This gear takes the drive of a robot's waist from an offset motor pinion into a hollow reducer, turning at up to 800 rpm with peaks of 85 N m. Above the reducer's input face, which is 98 mm across and has a 66 mm pilot 3 mm high and six M6 threads on an 84 mm circle, it meshes with a 23-tooth, module 2, 20° pinion whose axis is 105 mm away and whose teeth reach from 1.5 mm below that face to 20.5 mm above; a 65 x 85 x 10 mm ball bearing in the housing, starting 22 mm up, steadies it. A fixed 50 mm cable sleeve passes through the middle, the greased room is 180 mm across, grease must be able to pass the gear, and 300 are needed yearly.

Centre distance and pinion settle the teeth: 2 × 105/2 − 23 = 82. The peak puts 85/0.082 = 1040 N on a tooth. 16MnCr5 is turned, hobbed and case-hardened for wear, then ground on journal and pilot bore, which hold the gear true.

The rim is 18 mm wide, inside the pinion's 22 mm, so small errors in height cost no contact. Its 168 mm tip circle clears the room by 6 mm all round. A 70 mm shoulder, 4 mm high, sets the bearing's level, and the 65 mm journal above it is 0.01 mm over size for a tight fit.

The 54 mm bore clears the sleeve by 2 mm. Six M6 heads are sunk 6.5 mm, so none stands above the rim, and their counterbores stay 1.5 mm off the shoulder. Three 6.6 mm holes further out let the grease through.

The model, in FreeCAD:

```python
"""Centre gear."""

import math
import FreeCAD as App
import Part
from FreeCAD import Vector


def polar(r, angle):
    return r * math.cos(math.radians(angle)), r * math.sin(math.radians(angle))


def ring_of(r, count, start=0):
    return [polar(r, start + 360 * k / count) for k in range(count)]


LEAD = 0.8  # lead-in chamfer of seats
CLEARANCE = {3: 3.4, 4: 4.5, 5: 5.5, 6: 6.6, 8: 9, 10: 11, 12: 13.5}
COUNTERBORE = {5: 9.5, 6: 11, 8: 14, 10: 17.5, 12: 19}
HOLLOW_BORE = 54
MODULE = 2
WHEEL_TEETH = 82
BACKLASH = 0.1
WHEEL_WIDTH = 18
WHEEL_PILOT = (66, 3)
WHEEL_SHOULDER = (70, 4)
WHEEL_BEARING = (65, 85, 10)
WHEEL_GRIP = 0.01
WHEEL_BOLTS, WHEEL_SINK = ring_of(42, 6), 6.5
WHEEL_VENTS = ring_of(62, 3, 30)  # they let the grease through
HUB_FILLET = 1


def rods(d, a, b, spots):
    return [Part.makeCylinder(d / 2, b - a, Vector(x, y, a)) for x, y in spots]


def tooth_gaps(teeth, width):
    """The gaps of an involute spur gear at 20 degrees, with a tooth on +x."""
    pitch_r = MODULE * teeth / 2
    base_r, root_r, tip_r = pitch_r * math.cos(math.radians(20)), pitch_r - 1.25 * MODULE, pitch_r + MODULE + 0.3

    def involute(r):
        roll = math.sqrt(max(r * r / base_r ** 2 - 1, 0))
        return math.degrees(roll - math.atan(roll))

    def half_gap(r):
        return 90 / teeth + math.degrees(BACKLASH / 2 / pitch_r) + involute(r) - involute(pitch_r)

    def spline(points):
        curve = Part.BSplineCurve()
        curve.interpolate(points)
        return curve.toShape()

    start = root_r + 0.35 * MODULE
    radii = [start + (tip_r - start) * k / 4 for k in range(5)]
    flank = [Vector(*polar(r, half_gap(r)), -1) for r in radii]
    heel = Vector(*polar(root_r, half_gap(start) - math.degrees(0.22 * MODULE / root_r)), -1)
    other_flank = [Vector(p.x, -p.y, p.z) for p in flank]
    other_heel = Vector(heel.x, -heel.y, heel.z)
    root = Part.makePolygon([other_flank[0], other_heel, heel, flank[0]])
    gap = Part.Wire([spline(flank), Part.makeLine(flank[-1], other_flank[-1]), spline(other_flank), *root.Edges])
    cutter = Part.Face(gap).extrude(Vector(0, 0, width + 2))
    return [cutter.rotated(Vector(0, 0, 0), Vector(0, 0, 1), (k + 0.5) * 360 / teeth) for k in range(teeth)]


def wheel_profile():
    tip, bore, journal = MODULE * (WHEEL_TEETH + 2) / 2, HOLLOW_BORE / 2, (WHEEL_BEARING[0] + WHEEL_GRIP) / 2
    shoulder = WHEEL_WIDTH + WHEEL_SHOULDER[1]
    top, pilot, hub = shoulder + WHEEL_BEARING[2], WHEEL_PILOT[0] / 2, WHEEL_SHOULDER[0] / 2
    corners = [(hub, WHEEL_WIDTH + HUB_FILLET), (hub, shoulder), (journal, shoulder), (journal, top - LEAD), (journal - LEAD, top),
               (bore, top), (bore, WHEEL_PILOT[1] + 0.5), (pilot, WHEEL_PILOT[1] + 0.5), (pilot, 0.5), (pilot + 0.5, 0),
               (tip - LEAD, 0), (tip, LEAD), (tip, WHEEL_WIDTH - LEAD), (tip - LEAD, WHEEL_WIDTH), (hub + HUB_FILLET, WHEEL_WIDTH)]
    points = [Vector(r, 0, z) for r, z in corners]
    inset = HUB_FILLET * (1 - math.sqrt(0.5))
    fillet = Part.Arc(points[-1], Vector(hub + inset, 0, WHEEL_WIDTH + inset), points[0])
    return Part.Face(Part.Wire([*Part.makePolygon(points).Edges, fillet.toShape()]))


wheel = wheel_profile().revolve(Vector(0, 0, 0), Vector(0, 0, 1), 360)
wheel = wheel.cut(tooth_gaps(WHEEL_TEETH, WHEEL_WIDTH))
wheel = wheel.cut(rods(CLEARANCE[6], 0, WHEEL_WIDTH, WHEEL_BOLTS + WHEEL_VENTS))
wheel = wheel.cut(rods(COUNTERBORE[6], WHEEL_WIDTH - WHEEL_SINK, WHEEL_WIDTH, WHEEL_BOLTS))

result = wheel.removeSplitter()
Part.show(result)
```
